The lure of a cat toy is pushed out and drawn back by a rod on a large, slow gear. Design that gear. Datum: its pivot axis and its underside; sizes in mm.

- Pivot: fixed ABS stub, 6.0 across, 2.35 high, topped by a screw head 8 across and 1.6 high.
- A fixed ring of radius 38 supports the underside.
- Driving pinion: PA6, 10 teeth, module 0.8, 20°, profile shift +0.3, 47.2 away. Reduction 10.8:1.
- Rod: PA6, 2.2 thick, underside at z = 4.6, eye bored 5.44. Stroke 72. The rod must stay on if the toy is turned over.
- A lid lies at z = 9.3.
- 65 rpm, both ways, greased; 0.08 N m running, 0.22 N m at most.
- At one end of the stroke, a cat's tug presses the rod against this gear with 20 N, in line with the pivot.
- 100,000 a year.

A reduction of 10.8:1 from 10 teeth asks for 108, and a 72 mm stroke asks for a pin at 36 mm radius. The pin therefore fits inside the toothed rim, and gear and crank become one acetal moulding. Acetal also runs well against the PA6 of pinion and rod. The teeth have a shift of -0.3, which matches the pinion's and keeps the 47.2 mm distance.

The rod acts above the wheel and tries to tip it, and a hub only 2.2 mm thick can't resist that. So the underside is flat and rests on the ring. The hub is recessed to sink the screw head below the rod.

Between hub and rim the web is 1.6 mm thick, with six ribs, which keeps the wheel flat as it cools. A shoulder lifts the rod to its level. The 5.2 mm pin ends 0.15 mm above the rod and takes a washer-head screw, which leaves 0.75 mm under the lid.

The model, in CadQuery:

```python
"""Crank wheel."""

import math
import cadquery as cq

RIB = 1.4
DRAFT = 0.6  # degrees, on the hub boss, the recesses and the pilot hole
PIVOT_PILOT_D = 1.85
PIVOT_HEAD_D = 8.0
PIVOT_PLAY = 0.15
MODULE = 0.8
PRESSURE_ANGLE = 20
SHIFT = 0.3
BACKLASH = 0.16
CRANK_TEETH = 108
CRANK_R = 36
CRANK_Z = 37.9
CRANK_FACE = 3.6
CRANK_WEB = 1.6
CRANK_HUB_L = 2.2
STUB_D = 6.0
CRANK_RIBS = 6
PIN_D = 5.2
PIN_PLAY = 0.24
EYE_D = 8.6
ROD_Z = 42.5
ROD_T = 2.2
CRANK_PIN_TOP = ROD_Z + ROD_T + PIVOT_PLAY


def polar(r, angle):
    return r * math.cos(math.radians(angle)), r * math.sin(math.radians(angle))


def tan(angle):
    return math.tan(math.radians(angle))


def boss(d, root, tip, draft=DRAFT, x=0):
    """A round feature along z, d across at its root and drafted toward its tip."""
    height = abs(tip - root)
    way = cq.Vector(0, 0, math.copysign(1, tip - root))
    cone = cq.Solid.makeCone(d / 2, d / 2 - height * tan(draft), height, cq.Vector(x, 0, root), way)
    return cq.Workplane(obj=cone)


def plain(d, z0, z1, x=0):
    """A pin, a pin hole or a low round step, without draft."""
    return cq.Workplane("XY", origin=(x, 0, z0)).circle(d / 2).extrude(z1 - z0)


def lead_in(d, z, way, x=0):
    """Chamfer at the mouth of a bore; way is +1 if the mouth looks up."""
    return boss(d + 0.6, z, z - 0.4 * way, 45, x)


def gear_outline(teeth, shift, backlash):
    """Involute teeth with round roots; one tooth points along +x."""
    pitch, angle = MODULE * teeth / 2, math.radians(PRESSURE_ANGLE)
    base, root, tip = pitch * math.cos(angle), pitch - MODULE * (1.25 - shift), pitch + MODULE * (1 + shift)
    thickness = MODULE * (math.pi / 2 + 2 * shift * math.tan(angle)) - backlash / 2
    involute = lambda a: math.tan(a) - a
    half = lambda r: math.degrees(thickness / 2 / pitch + involute(angle) - involute(math.acos(min(base / r, 1))))
    foot = max(base, root + 0.2 * MODULE)
    middle = (foot + tip) / 2
    step = 360 / teeth
    outline = cq.Workplane("XY").moveTo(*polar(foot, -half(foot)))
    for k in range(teeth):
        a = 360 * k / teeth
        outline = (
            outline
            .threePointArc(polar(middle, a - half(middle)), polar(tip, a - half(tip)))
            .threePointArc(polar(tip, a), polar(tip, a + half(tip)))
            .threePointArc(polar(middle, a + half(middle)), polar(foot, a + half(foot)))
            .threePointArc(polar(root, a + step / 2), polar(foot, a + step - half(foot)))
        )
    return outline.close()


rim = MODULE * CRANK_TEETH / 2 - 3.4
pin_top = CRANK_PIN_TOP - CRANK_Z

ribs = (
    cq.Workplane("XY", origin=(0, 0, CRANK_WEB))
    .polarArray(rim / 2 + 3, 0, 360, CRANK_RIBS)
    .rect(rim - 5, RIB)
    .extrude(CRANK_FACE - 0.4 - CRANK_WEB)
)
# A pin with a chamfered end.
peg = plain(PIN_D, CRANK_FACE, pin_top, CRANK_R).faces(">Z").chamfer(0.3)

wheel = (
    gear_outline(CRANK_TEETH, -SHIFT, BACKLASH)
    .extrude(CRANK_FACE)
    .cut(boss(2 * rim, CRANK_FACE, CRANK_WEB))
    .union(ribs)
    .union(boss(PIVOT_HEAD_D + 4.2, CRANK_WEB, CRANK_FACE))
    .cut(boss(PIVOT_HEAD_D + 1, CRANK_FACE, CRANK_HUB_L))
    .cut(plain(STUB_D + PIN_PLAY, 0, CRANK_FACE))
    .union(plain(EYE_D, CRANK_WEB, ROD_Z - CRANK_Z, CRANK_R))
    .union(peg)
    # The drafted hole that a tapping screw cuts into, eased at its mouth.
    .cut(boss(PIVOT_PILOT_D, pin_top, 0, x=CRANK_R))
    .cut(lead_in(PIVOT_PILOT_D, pin_top, 1, CRANK_R))
)

result = wheel
```
